This is the lower jaw of one-handed poultry shears, 50,000 a year, used wet; from the pivot axis, x runs to the handles, y up, and the shear face is z = 0. It cuts 10 mm bones and loose skin against a toothed edge through (-20, 1), (-60, 4) and (-94, 18) when shut, bowed 0.2 mm forward at its tip, and opens 35° on a 7.96 mm shoulder, 3.7 mm long, of a screw that is threaded into the other blade, locked by a nut and must not clamp it. It also meets half a spring coil, 13.6 to 17.6 mm across and 2.7 mm deep, its leg ending at (8.5, 6.7); a 3 mm stop pin, 1.5 mm proud at (-11.5, -4.6); a latch nose of 1.5 mm radius propping it at (10.1, -7.5); a 6.04 mm pressed stem at (39.2, 18.1); and a moulded grip, 12 mm thick about z = 0, along (90, 32) and (139, 25).

Bone needs leverage, so a notch close to the pivot holds it while the other edge drives through. Beyond it, some 60 mm of edge cuts skin. The inner face bows 0.2 mm towards the other blade, so the edges press together where they cross; an 8° lead-in on the notch's hook lets the teeth ride up onto that bow instead of striking it.

I use 420 stainless at 54 HRC, blanked from 4.4 mm strip and ground to 4 mm. The 3.7 mm shoulder is 0.3 mm shorter than that, so a screw driven home would clamp the blade: it is set to 0.01 mm of end play, and the nut locks it there. A 26° bevel slims the jaw, and a 55° facet makes the edge strong.

A ring groove houses the spring, and an arc track 3.4 mm wide and 1.95 mm deep clears the pin and ends the opening at 35°. Both are cut from outside the bowed inner face: begun at z = 0, they would keep a film of steel under 0.01 mm thick beyond x = -5, where the coil and the pin must enter. The heel has a hollow for the latch's nose. The tang is cranked 2.2 mm back, near the grip's middle, with two holes that key the plastic.

CAD program (FreeCAD, mm):

```python
"""Front blade."""

import math

import FreeCAD as App
import Part
from FreeCAD import Vector

UPPER_HANDLE = [
    (20, 18.5, 9.5), (35.5, 31.5, 11), (47, 29.5, 28), (75, 37, 185), (106.5, 41.5, 95), (142, 31.5, 70), (156.5, 19.5, 10),
    (162, 3, 4.5), (133.5, 23.5, 60), (107.5, 28, 70), (78, 24.5, 140), (54.5, 15, 17), (50, 8.3, 5), (35, 4.7, 15), (21.5, 4.4, 9)]
COVER = 2.4  # plastic beside the tangs, which follow the handles
KEY_D = 2.5
CRANK, TANG_Z = (55, 82), -0.3  # the tangs are cranked into the grips' middle, a little nearer the back
UPPER_SUPPORTS = [(90, 32.5), (139, 25.2)]
BLADE_T, STOCK = 4, 0.1  # as ground, and the least that the wheel takes off a face
FRONT_BLADE = [
    (26, 7.3, 6), (9.5, -6.4, 2), (11.3, -10, 2), (10.4, -12.1, 1),  # shank and heel
    (2, -12.1, 100), (-23, -9.3, 300), (-50, -4.6, 140), (-79.5, 6.2, 100),  # back
    (-99.5, 21.8, 2.5), (-95, 27, 2.5), (-75, 17, 60), (-37.2, 12.1, 2.5),  # jaw
    (-32.3, 3.4, 5), (-25.5, 2.4, 10), (26, 19.8, 10)]  # bone notch and shank
SET, SET_SPAN = 0.2, (-5, -96)  # each jaw bows inward by so much, and is drawn unsprung: the edges press with 8 to 12 N where they cross
FRONT_EDGE, FRONT_POINT = [(-28.5, 9.7), (-67, 14.7), (-101, 21.9)], [[(-91, 20.1), (-101, 20.1)], [(-96.4, 23), (-96.4, 15)]]
BEVEL_ANGLE, BEVEL_FOOT, FACET_ANGLE = 26, 0.8, 55
LEAD_IN, LEAD_ANGLE = [(-33, 9), (-46, 12)], 8  # a ramp on the inner face of the notch's hook, up which the rear teeth ride onto the set
EMBLEM_AT = (39.2, 18.1)
EMBLEM_BORE = 6
PIVOT_BORE = 8
BORE_CSK = 8.8
WIRE_W = 2
COIL_R = 7.8
COIL_TURNS = 3.5
LEG_L = 7.5
LEG_ANGLE = -98
GROOVE_R, GROOVE_W, GROOVE_DEPTH, GROOVE_CORNER = 7.8, 3, 2.85, 0.2
OPENING, OVERTRAVEL = 35, 0.8  # a squeeze past the latched pose frees the latch's nose
PIN_D = 3
PIN_R, PIN_ANGLE, TRACK_W, TRACK_DEPTH = 12.4, 202, 3.4, 1.95  # its place and its track
STRIP_T = BLADE_T + SET + 2 * STOCK
SET_R = (SET_SPAN[0] - SET_SPAN[1]) ** 2 / (2 * SET)
TRACK_ENDS = (PIN_ANGLE - OPENING + math.degrees((TRACK_W - PIN_D) / 2 / PIN_R), PIN_ANGLE + OVERTRAVEL)


def outline(corners, z):
    """A closed outline at height z through corners (x, y, radius), each rounded by its own radius."""
    points = [Vector(c[0], c[1], z) for c in corners]
    arcs = []
    for k, (at, corner) in enumerate(zip(points, corners)):
        radius = corner[2]
        u, v = (points[k - 1] - at).normalize(), (points[(k + 1) % len(points)] - at).normalize()
        half = u.getAngle(v) / 2
        start, end = at + u * (radius / math.tan(half)), at + v * (radius / math.tan(half))
        middle = at + (u + v).normalize() * (radius / math.sin(half) - radius)
        arcs.append((start, middle, end))
    edges = []
    for k, arc in enumerate(arcs):
        edges += [Part.makeLine(arcs[k - 1][2], arc[0]), Part.Arc(*arc).toShape()]
    return Part.Face(Part.Wire(edges))


def inset(corners, by):
    """The corners of an outline that lies evenly inside the given one."""
    points, inner = [Vector(c[0], c[1], 0) for c in corners], []
    for k, corner in enumerate(corners):
        u, v = (points[k] - points[k - 1]).normalize(), (points[(k + 1) % len(points)] - points[k]).normalize()
        at = points[k] + (u + v).cross(Vector(0, 0, 1)) * (by / (1 + u.dot(v)))
        inner.append((at.x, at.y, corner[2] + math.copysign(by, u.cross(v).z)))
    return inner


def front_corners():
    return FRONT_BLADE + inset(UPPER_HANDLE, COVER)[1:-1]


def bow(x):
    """How far a jaw's inner face stands over the shear plane."""
    return (x - SET_SPAN[0]) ** 2 / (2 * SET_R)


def crank(side):
    """How far a tang is cranked along z. side is 1 for the blade above the shear plane, -1 for the one below."""
    return TANG_Z - side * (BLADE_T - SET) / 2


def plate(corners, side):
    """A blade before its edges: the bowed jaw, the flat hub and shank, and the cranked tang, which is not ground."""
    (start, end), tip, tail = CRANK, -105, 165
    inner, outer = -side * (SET + STOCK), side * (BLADE_T + STOCK)
    jaw = [Vector(x, -50, -side * bow(x)) for x in (SET_SPAN[0], (SET_SPAN[0] + tip) / 2, tip)]
    rest = [
        (tip, side * BLADE_T),
        (start, side * BLADE_T),
        (start, outer),
        (end, outer + crank(side)),
        (tail, outer + crank(side)),
        (tail, inner + crank(side)),
        (end, inner + crank(side)),
        (start, inner),
        (start, 0),
    ]
    lines = Part.makePolygon([jaw[2]] + [Vector(x, -50, z) for x, z in rest] + [jaw[0]])
    profile = Part.Face(Part.Wire([Part.Arc(*jaw).toShape()] + lines.Edges))
    strip = profile.extrude(Vector(0, 100, 0))
    return strip.common(outline(corners, -STRIP_T).extrude(Vector(0, 0, 2 * STRIP_T)))


def edge_line(points):
    points = [Vector(x, y, 0) for x, y in points]
    return Part.Arc(*points).toShape() if len(points) == 3 else Part.makeLine(*points)


def bevel(path, side, angle, foot=0):
    """What the wheel takes off along an edge: a slope that rises from the foot, and the stock beyond it."""
    slope, low, high, beyond = math.tan(math.radians(angle)), -0.5, BLADE_T + 0.5, 8
    toe = (low - foot) / slope
    points = [(toe - beyond, low), (toe, low), ((high - foot) / slope, high), (toe - beyond, high)]
    start = path.valueAt(path.FirstParameter)
    along = path.tangentAt(path.FirstParameter)
    inward = Vector(0, 0, 1).cross(along)
    corners = [start + inward * u + Vector(0, 0, side * z) for u, z in points]
    profile = Part.makePolygon(corners + corners[:1])
    return Part.Wire([path]).makePipeShell([profile], True, False)


def on_leg(side, off, along):
    """A point beside the spring's upper (1) or lower (-1) leg: off from the pivot where the leg leaves the coil, and along it."""
    angle = math.radians(LEG_ANGLE - 360 * COIL_TURNS * (side > 0))
    x, y = off, -side * along
    return Vector(x * math.cos(angle) - y * math.sin(angle), x * math.sin(angle) + y * math.cos(angle), 0)


def round_floor(solid, floor):
    """Round the corner all around a groove's floor, which lies at height floor."""
    edges = [e for e in solid.Edges if abs(e.CenterOfMass.z - floor) < 0.001]
    return solid.makeFillet(GROOVE_CORNER, edges)


def groove(side):
    """The spring's ring and leg slot in an inner face, from 1 mm outside it."""
    far = COIL_R + WIRE_W / 2  # the slot's outer wall, which a leg of the spring bears on
    near = far - GROOVE_W
    floor = side * GROOVE_DEPTH
    base, up = Vector(0, 0, -side), Vector(0, 0, side)
    ring = Part.makeCylinder(GROOVE_R + GROOVE_W / 2, GROOVE_DEPTH + 1, base, up)
    ring = ring.cut(Part.makeCylinder(GROOVE_R - GROOVE_W / 2, GROOVE_DEPTH + 1, base, up))
    ring = round_floor(ring, floor).rotated(Vector(0, 0, 0), Vector(0, 0, 1), 45)  # turns the seam into the slot's mouth
    a = on_leg(side, far, 2)  # the slot starts within the ring
    b = on_leg(side, far, LEG_L)
    c = on_leg(side, near, LEG_L)
    d = on_leg(side, near, 4)
    slot = Part.Face(Part.Wire([
        Part.makeLine(a, b),
        Part.Arc(b, on_leg(side, (near + far) / 2, LEG_L + GROOVE_W / 2), c).toShape(),
        Part.makeLine(c, d),
        Part.makeLine(d, a),
    ]))
    slot = slot.translated(base).extrude(up * (GROOVE_DEPTH + 1))
    return ring.fuse(round_floor(slot, floor))


def polar(radius, angle):
    return Vector(radius * math.cos(math.radians(angle)), radius * math.sin(math.radians(angle)), 0)


def track():
    """The stop pin's track, and a drain into it from the ring. With the jaws open, its end and the leg slot lie bare at the back, so water rinses through."""
    start, end = TRACK_ENDS
    middle = (start + end) / 2
    inner, outer = PIN_R - TRACK_W / 2, PIN_R + TRACK_W / 2
    end_cap = polar(PIN_R, end) + polar(TRACK_W / 2, end + 90)
    start_cap = polar(PIN_R, start) + polar(TRACK_W / 2, start - 90)
    arc = Part.Face(Part.Wire([
        Part.Arc(polar(outer, start), polar(outer, middle), polar(outer, end)).toShape(),
        Part.Arc(polar(outer, end), end_cap, polar(inner, end)).toShape(),
        Part.Arc(polar(inner, end), polar(inner, middle), polar(inner, start)).toShape(),
        Part.Arc(polar(inner, start), start_cap, polar(outer, start)).toShape(),
    ]))
    arc = arc.translated(Vector(0, 0, -1)).extrude(Vector(0, 0, TRACK_DEPTH + 1))
    drain = Part.makeBox(PIN_R - GROOVE_R, GROOVE_W, TRACK_DEPTH + 1, Vector(GROOVE_R, -GROOVE_W / 2, -1))
    drain = round_floor(drain, TRACK_DEPTH).rotated(Vector(0, 0, 0), Vector(0, 0, 1), end)
    return round_floor(arc, TRACK_DEPTH).fuse(drain)


def bore(at, diameter):
    return Part.makeCylinder(diameter / 2, 2 * STRIP_T, Vector(at[0], at[1], -STRIP_T))


blade = plate(front_corners(), 1)
blade = blade.cut(bore((0, 0), PIVOT_BORE))
blade = blade.cut(Part.makeCone(BORE_CSK / 2, 0, BORE_CSK / 2, Vector(0, 0, BLADE_T), Vector(0, 0, -1)))
blade = blade.cut(bore(EMBLEM_AT, EMBLEM_BORE))
for support in UPPER_SUPPORTS:
    blade = blade.cut(bore(support, KEY_D))
blade = blade.cut(groove(1).fuse(track()))  # both start outside the bowed face, so no film is left over them
blade = blade.cut(bevel(edge_line(FRONT_EDGE), 1, BEVEL_ANGLE, BEVEL_FOOT))
for line in (FRONT_EDGE, *FRONT_POINT):
    blade = blade.cut(bevel(edge_line(line), 1, FACET_ANGLE))
blade = blade.cut(bevel(edge_line(LEAD_IN), -1, LEAD_ANGLE))

result = blade.removeSplitter()
Part.show(result)
```
